This piece joins a servo motor's two housings and carries the rear bearing and tachometer. Datum: shaft axis, z = 0 at the stator housing's rear face, z rearward, y up.

- Housings: 115 mm square, corners R19, bored 104 H7. The second begins at z = 10. An O-ring in the mouth of each bore, out to radius 54, seals on this piece's joint face.
- Bearing 17 x 40 x 12 at z = -8 to 4, floating, 280 N radial. A wave washer 1.9 high pushes it forward. The shaft behind it is 16 thick.
- M4 tie-rod heads at (±45, ±45). From behind come M5 screws at (±48.5, ±37.5) and M4 at (51.5, 29) and (-51.5, -29). A 3 mm dowel sits at (28, -51.5).
- Tachometer ears, 81.9 across, rest at z = 29. Their M3 screws lie at radius 36.5, at 30, 150 and 270 degrees.
- Three 2.6 mm power leads and two thin ones pass through. One M4 earth lug is fixed here. It earths both housings through the joint faces, which stay bare when the piece is painted.

It reaches 110 °C. We need 3,000 a year.

Bearing, tachometer and both housings must share one axis, so one piece carries all four seats. It is die-cast in A380, because posts, boss and ribs come free from the die at this volume; only fits, faces and holes are machined.

- Spigots on both sides are 0.02 mm under 104, and centre the housings.
- A 4 mm web with four ribs carries the bearing boss. The 40 mm bore runs to z = 5.9, which leaves the washer its 1.9 mm. An O-ring groove in the bore keeps the floating outer ring from creeping round.
- Three posts rise to z = 29. Their lips are bored to 82, so the tachometer's ears centre themselves.
- The tie-rod heads are sunk to z = 4.5 and stay below the joint face. The M5 threads are 8 mm long, as the rim's corners are cored down to that thickness.
- A 12 mm hole in the web takes a grommet for the leads. The earth lug gets a spot-faced boss, for bare metal contact.

The model, in FreeCAD:

```python
"""Rear shield."""

import math
import FreeCAD as App
import Part
from FreeCAD import Vector

BODY, BODY_R = 115, 19
HOUSING_X, HOUSING_L = 46, 202  # x runs rearward from the motor's mounting face; this piece's z = 0 is at x = BAND_X
BAND_X, BAND_T = HOUSING_X + HOUSING_L, 10
STOCK = 0.5  # on the machined faces of castings
DRAFT, CORE_DRAFT = 1, 2
LEAD = 0.5  # lead-in chamfers
PILOT_PLAY = 0.02  # off a spigot's diameter, H7/g6: the spigots centre the rotor in the stator, and the second housing on the shaft
CLEAR = {2: 2.4, 2.5: 2.9, 3: 3.4, 4: 4.5, 5: 5.5, 6: 6.6, 8: 9}  # clearance holes
PITCH = {2: 0.4, 2.5: 0.45, 3: 0.5, 4: 0.7, 5: 0.8, 6: 1, 8: 1.25, 12: 1.75}
CORNERS = [(1, 1), (-1, 1), (-1, -1), (1, -1)]
PILOT_D = 104
GLAND_WIDTH = 2
SEAL_LAND_R = 54.5  # the rear joint face is cored out beyond it, clear of the O-ring
TIE_AT = 45
TIE_SEAT_Z = 4.5
TIE_SINK_D = 8.5
COVER_SCREW_AT = [(48.5 * a, 37.5 * b) for a, b in CORNERS]
FEEDBACK_SCREW_AT = [(51.5 * side, 29 * side) for side in (1, -1)]  # two M4 keep the second housing on while the M5 screws are out
DOWEL_AT = (28, -51.5)
DOWEL_D = 3
FACE_RIM = 2.5
WEB_RIB_W = 3
REAR_BEARING, REAR_BEARING_X = (17, 40, 12, 24.4), 240  # 6203
WAVE_HIGH = 1.9
CREEP_RING_X, CREEP_GROOVE_D = REAR_BEARING_X + REAR_BEARING[2] / 2, 42.6  # an O-ring keeps the floating outer ring from creeping round
REAR_PILOT_L, BACK_PILOT_L, PILOT_BORE_R = 4, 6, 49.5
REAR_WEB_Z, REAR_WEB_T, REAR_BOSS_R, SHAFT_HOLE_R = 5, 4, 24, 11
REAR_RIBS, RIM_FLOOR = 4, 8  # the rim's corners are sunk to this thickness
WEB_GROMMET_AT, WEB_GROMMET_SEAT = (-7, 38), 18  # the winding's leads pass the web here
WEB_GROMMET_HOLE = 12
WEB_GROMMET_T = 3
EARTH_AT, EARTH_BOSS_D, EARTH_SEAT_Z = (23, -33), 9, 12  # spot-faced, and masked from the paint
TACHO_X = 277
TACHO_PILOT_D = 82
POST_R, POST_ANGLE, POST_W, POST_REACH, POST_LIP = 36.5, 30, 7, 42, 3
POST_THREAD_L, POST_DRILL_L = 8.5, 10.5

ORIGIN, UP = Vector(0, 0, 0), Vector(0, 0, 1)


def tan(degrees):
    return math.tan(math.radians(degrees))


def polar(r, degrees):
    return r * math.cos(math.radians(degrees)), r * math.sin(math.radians(degrees))


def wire(*curves):
    return Part.Wire([curve.toShape() for curve in curves])


def revolved(points):
    """A turned body from its closed outline, as (radius, z); a third number rounds that corner."""
    corners = [Vector(p[0], 0, p[1]) for p in points]
    bends = []
    for k, p in enumerate(points):
        corner = corners[k]
        if len(p) == 2:
            bends.append((corner, None, corner))
            continue
        back = (corners[k - 1] - corner).normalize()
        ahead = (corners[(k + 1) % len(corners)] - corner).normalize()
        half = back.getAngle(ahead) / 2
        start = corner + back * (p[2] / math.tan(half))
        end = corner + ahead * (p[2] / math.tan(half))
        middle = corner + (back + ahead).normalize() * (p[2] / math.sin(half) - p[2])
        bends.append((start, middle, end))
    curves = []
    for k, (start, middle, end) in enumerate(bends):
        curves.append(Part.LineSegment(bends[k - 1][2], start))
        if middle is not None:
            curves.append(Part.Arc(start, middle, end))
    return Part.Face(wire(*curves)).revolve(ORIGIN, UP, 360)


def around(shape, count, first=0):
    """Copies of a shape, evenly spaced round the axis."""
    return [shape.rotated(ORIGIN, UP, first + 360 / count * k) for k in range(count)]


def rounded_prism(core, radius, z, amount, taper):
    """A tapered extrusion of an outline grown by the radius, which rounds its corners."""
    wires = []
    for r, at in ((radius, z), (radius - abs(amount) * tan(taper), z + amount)):
        wires.append(core.makeOffset2D(r).Wires[0].translated(Vector(0, 0, at)))
    return Part.makeLoft(wires, True, True)


def pocket(core, radius, z, amount, taper, floor_radius):
    """What a pocket takes away, with the corners of its floor rounded."""
    body = rounded_prism(core, radius, z, amount, taper)
    floor = [e for e in body.Edges if abs(e.CenterOfMass.z - z - amount) < 0.01]
    return body.makeFillet(floor_radius, floor)


def bore_holes(part, z, points, d, depth, point=None):
    """Holes into the part, down from that height; point is the drill's angle in a blind hole."""
    tip = d / 2 / tan(point / 2) if point else 0
    drill = revolved([(0, 0), (d / 2, 0), (d / 2, -depth), (0, -depth - tip)])
    return part.cut([drill.translated(Vector(x, y, z)) for x, y in points])


def tapped_holes(part, z, points, d, thread, drilled):
    part = bore_holes(part, z, points, d, thread)
    return bore_holes(part, z, points, d - PITCH[d], drilled, 140)


TIES = [(TIE_AT * a, TIE_AT * b) for a, b in CORNERS]
POSTS = [polar(POST_R, POST_ANGLE + 120 * k) for k in range(3)]


def spigot_cut(face, way, d, length, inner, play=PILOT_PLAY):
    """What the lathe takes off a joint face and its spigot, as (radius, z); way is +1 if the spigot points to the rear."""
    r, top = (d - play) / 2, face + way * length
    return [(inner, top), (r - LEAD, top), (r, top - way * LEAD), (r, face), (BODY, face), (BODY, top + way), (inner, top + way)]


def between_ribs(inner, outer, count, first, radius):
    """The outline of one pocket of the web, inset by its corner radius."""
    inner, outer, side = inner + radius, outer - radius, WEB_RIB_W / 2 + radius
    last, middle = first + 360 / count, first + 180 / count
    turn_in, turn_out = [math.degrees(math.asin(side / r)) for r in (inner, outer)]
    a, b = Vector(*polar(inner, first + turn_in)), Vector(*polar(outer, first + turn_out))
    c, d = Vector(*polar(outer, last - turn_out)), Vector(*polar(inner, last - turn_in))
    return wire(
        Part.LineSegment(a, b),
        Part.Arc(b, Vector(*polar(outer, middle)), c),
        Part.LineSegment(c, d),
        Part.Arc(d, Vector(*polar(inner, middle)), a),
    )


def rim_void(radius):
    """The outline of what is cored out of a corner of the square rim, inset by its corner radius."""
    side, land = BODY / 2 - FACE_RIM - radius, SEAL_LAND_R + radius
    bend = BODY_R - FACE_RIM - radius
    centre, tip = side - bend, math.sqrt(land**2 - side**2)
    a, b = Vector(side, tip, 0), Vector(side, centre, 0)
    c, d = Vector(centre, side, 0), Vector(tip, side, 0)
    return wire(
        Part.LineSegment(a, b),
        Part.Arc(b, Vector(centre, centre, 0) + Vector(*polar(bend, 45)), c),
        Part.LineSegment(c, d),
        Part.Arc(d, Vector(*polar(land, 45)), a),
    )


def post_outline(r, z):
    a, b = Vector(POST_R, -r, z), Vector(POST_REACH, -r, z)
    c, d = Vector(POST_REACH, r, z), Vector(POST_R, r, z)
    return wire(
        Part.LineSegment(a, b),
        Part.Arc(b, Vector(POST_REACH + r, 0, z), c),
        Part.LineSegment(c, d),
        Part.Arc(d, Vector(POST_R - r, 0, z), a),
    )


def lip_outline(inset, z):
    x, dx, dy = TACHO_PILOT_D / 2 + 1.25, 3.5 / 2 - inset, 5 / 2 - inset
    points = [Vector(x + dx * a, dy * b, z) for a, b in CORNERS]
    return Part.makePolygon(points + points[:1])


REAR_SEAT_Z = (REAR_BEARING_X - BAND_X, REAR_BEARING_X - BAND_X + REAR_BEARING[2] + WAVE_HIGH)
REAR_SHIELD_BORE = [(REAR_BEARING[1] / 2 + LEAD, REAR_SEAT_Z[0] - 1), (REAR_BEARING[1] / 2, REAR_SEAT_Z[0] - 1 + LEAD), (REAR_BEARING[1] / 2, REAR_SEAT_Z[1]), (SHAFT_HOLE_R + 1, REAR_SEAT_Z[1])]
POST_Z = TACHO_X - BAND_X


def rear_shield_casting():
    front, rear, web_back = -STOCK, BAND_T + STOCK, REAR_WEB_Z + REAR_WEB_T
    boss_end, seat = REAR_SEAT_Z[0] - 1 - STOCK, REAR_BEARING[1] / 2 - 0.3

    corners = [Vector((BODY / 2 - BODY_R) * a, (BODY / 2 - BODY_R) * b, 0) for a, b in CORNERS]
    casting = rounded_prism(Part.makePolygon(corners + corners[:1]), BODY_R, front, rear - front, DRAFT)
    pilot_r = PILOT_D / 2 + STOCK
    casting = casting.fuse([
        Part.makeCone(pilot_r, pilot_r - REAR_PILOT_L * tan(CORE_DRAFT), REAR_PILOT_L, Vector(0, 0, front), Vector(0, 0, -1)),
        Part.makeCone(pilot_r, pilot_r - BACK_PILOT_L * tan(CORE_DRAFT), BACK_PILOT_L, Vector(0, 0, rear)),
    ])
    casting = casting.cut(revolved([(0, front - REAR_PILOT_L), (PILOT_BORE_R + 0.5, front - REAR_PILOT_L), (PILOT_BORE_R + 0.3, 0, 0.5), (0, 0)]))
    casting = casting.cut(revolved([(0, rear + BACK_PILOT_L), (PILOT_BORE_R + 0.5, rear + BACK_PILOT_L), (PILOT_BORE_R + 0.3, web_back), (0, web_back)]))
    boss = revolved([(0, boss_end), (REAR_BOSS_R, boss_end), (REAR_BOSS_R + 0.5, 0, 0.5), (REAR_BOSS_R + 3, 0), (REAR_BOSS_R + 3, 1), (0, 1)])
    casting = casting.fuse(boss).removeSplitter()

    web_pocket = pocket(between_ribs(REAR_BOSS_R + 1.1, PILOT_BORE_R - 0.3, REAR_RIBS, 45, 2.5), 2.5, 0, REAR_WEB_Z, CORE_DRAFT + 1, 1)
    casting = casting.cut(around(web_pocket, REAR_RIBS))
    rim_pocket = pocket(rim_void(1), 1, rear, RIM_FLOOR - rear, CORE_DRAFT + 3, 0.5)
    casting = casting.cut(around(rim_pocket, 4))

    # posts of the tachometer
    post_top, post_r = POST_Z + STOCK, (POST_W + 1.5) / 2
    post = Part.makeLoft([post_outline(post_r, web_back), post_outline(post_r - (post_top - web_back) * tan(CORE_DRAFT), post_top)], True, True)
    lip_h = POST_LIP - STOCK
    lip = Part.makeLoft([lip_outline(0, post_top), lip_outline(lip_h * tan(CORE_DRAFT + 1), post_top + lip_h)], True, True)
    earth_r, earth_h = EARTH_BOSS_D / 2 + 0.3, EARTH_SEAT_Z + STOCK - web_back
    earth = Part.makeCone(earth_r, earth_r - earth_h * tan(CORE_DRAFT + 3), earth_h, Vector(*EARTH_AT, web_back))
    casting = casting.fuse(around(post, 3, POST_ANGLE) + [earth])
    casting = casting.fuse(around(lip, 3, POST_ANGLE)).removeSplitter()
    floors = [f for f in casting.Faces if isinstance(f.Surface, Part.Plane) and f.BoundBox.ZLength < 0.01 and abs(f.CenterOfMass.z - web_back) < 0.05]
    casting = casting.makeFillet(1, [e for f in floors for e in f.Edges])

    core = [(0, boss_end), (seat, boss_end), (seat - 0.5, REAR_SEAT_Z[1] - STOCK, 0.8), (SHAFT_HOLE_R + 0.2, REAR_SEAT_Z[1] - STOCK), (SHAFT_HOLE_R, web_back), (0, web_back)]
    return casting.cut(revolved(core))


shield = rear_shield_casting()
shield = shield.cut(revolved(spigot_cut(0, -1, PILOT_D, REAR_PILOT_L, PILOT_BORE_R - 2)))
shield = shield.cut(revolved(spigot_cut(BAND_T, 1, PILOT_D, BACK_PILOT_L, PILOT_BORE_R - 1)))
mouth = REAR_SHIELD_BORE[0][1]
shield = shield.cut(revolved([(0, mouth - 1), (REAR_BOSS_R + 2, mouth - 1), (REAR_BOSS_R + 2, mouth), *REAR_SHIELD_BORE, (0, REAR_SEAT_Z[1])]))
shield = bore_holes(shield, CREEP_RING_X - BAND_X + GLAND_WIDTH / 2, [(0, 0)], CREEP_GROOVE_D, GLAND_WIDTH)
shield = bore_holes(shield, POST_Z + POST_LIP, [(0, 0)], TACHO_PILOT_D, POST_LIP)
shield = tapped_holes(shield, POST_Z, POSTS, 3, POST_THREAD_L, POST_DRILL_L)
for points, d in ((TIES, CLEAR[4]), (FEEDBACK_SCREW_AT, 4), (COVER_SCREW_AT, 5), ([DOWEL_AT], DOWEL_D)):
    shield = bore_holes(shield, BAND_T, points, d, BAND_T)
shield = bore_holes(shield, BAND_T, TIES, TIE_SINK_D, BAND_T - TIE_SEAT_Z)
shield = bore_holes(shield, EARTH_SEAT_Z + STOCK, [EARTH_AT], WEB_GROMMET_SEAT, STOCK)
shield = bore_holes(shield, EARTH_SEAT_Z, [EARTH_AT], 4, EARTH_SEAT_Z)
for d, depth in ((WEB_GROMMET_HOLE, REAR_WEB_T), (WEB_GROMMET_SEAT, REAR_WEB_T - WEB_GROMMET_T)):
    shield = bore_holes(shield, REAR_WEB_Z + REAR_WEB_T, [WEB_GROMMET_AT], d, depth)

result = shield.removeSplitter()
Part.show(result)
```
